- Holds pleated glass-fibre media from outside, in a filter cartridge where gas flows outward.
- Stands between two end caps whose flat floors are 268 apart, and keeps them at that distance under a 1.9 kN clamp load. The floors are flat out to 222 across.
- Inside: media 218 across. Outside: a felt sleeve 3 thick, which must fit within the caps' 228 inner diameter.
- Each cap is filled 8 deep with resin, which has to flow to both sides of this part.
- Oil must be able to leave the pleats just above the resin.
- A clogged cartridge pushes outward with 0.035 MPa.
- Oil mist and water vapour, 5 to 80 C; 600 a year.

It needs to be open to gas yet stiff along its length, so I use a tube of 1 mm galvanised sheet, punched flat, rolled and welded. It is 221 outside and 268 long.

Fifty columns of 40 x 5 slots leave it about 30% open. Narrow slots let the sheet roll evenly, and the seam falls between two columns. Pressure gives 0.035 x 110 / 1 = 3.9 MPa in plain sheet. Only 7 mm in every 47 is solid between slot rows, so the real figure is 26 MPa. If this tube took the whole clamp load it would see 1,900 / 441 = 4.3 MPa.

The end rows run out as notches 13 deep. Resin passes through them, and the 5 mm left above it drains the pleats.

The model, in CadQuery:

```python
"""Outer support."""

import cadquery as cq

CARTRIDGE_L = 270
CAP_T = 1
LAYER_L = CARTRIDGE_L - 2 * CAP_T
OUTER_D = 221
SUPPORT_T = 1
SLOT_L, SLOT_W, SLOT_PITCH, SLOT_ROWS = 40, 5, 47, 7  # the end rows run out as notches, which pass the resin and drain the pleats
OUTER_SLOTS = 50


def ring(outside, bore, height):
    """A ring or tube standing on z = 0."""
    return cq.Workplane("XY").circle(outside / 2).circle(bore / 2).extrude(height)


outside = OUTER_D
columns = OUTER_SLOTS

column = (
    cq.Workplane("YZ")
    .workplane(offset=outside / 2)
    .center(0, LAYER_L / 2)
    .rarray(1, SLOT_PITCH, 1, SLOT_ROWS)
    .slot2D(SLOT_L, SLOT_W, 90)
    .extrude(2 * SUPPORT_T, both=True)
)
slots = (
    cq.Workplane("XY")
    .polarArray(0, 180 / columns, 360, columns)
    .eachpoint(lambda loc: column.val().moved(loc))
)
part = ring(outside, outside - 2 * SUPPORT_T, LAYER_L).cut(slots)

result = part
```
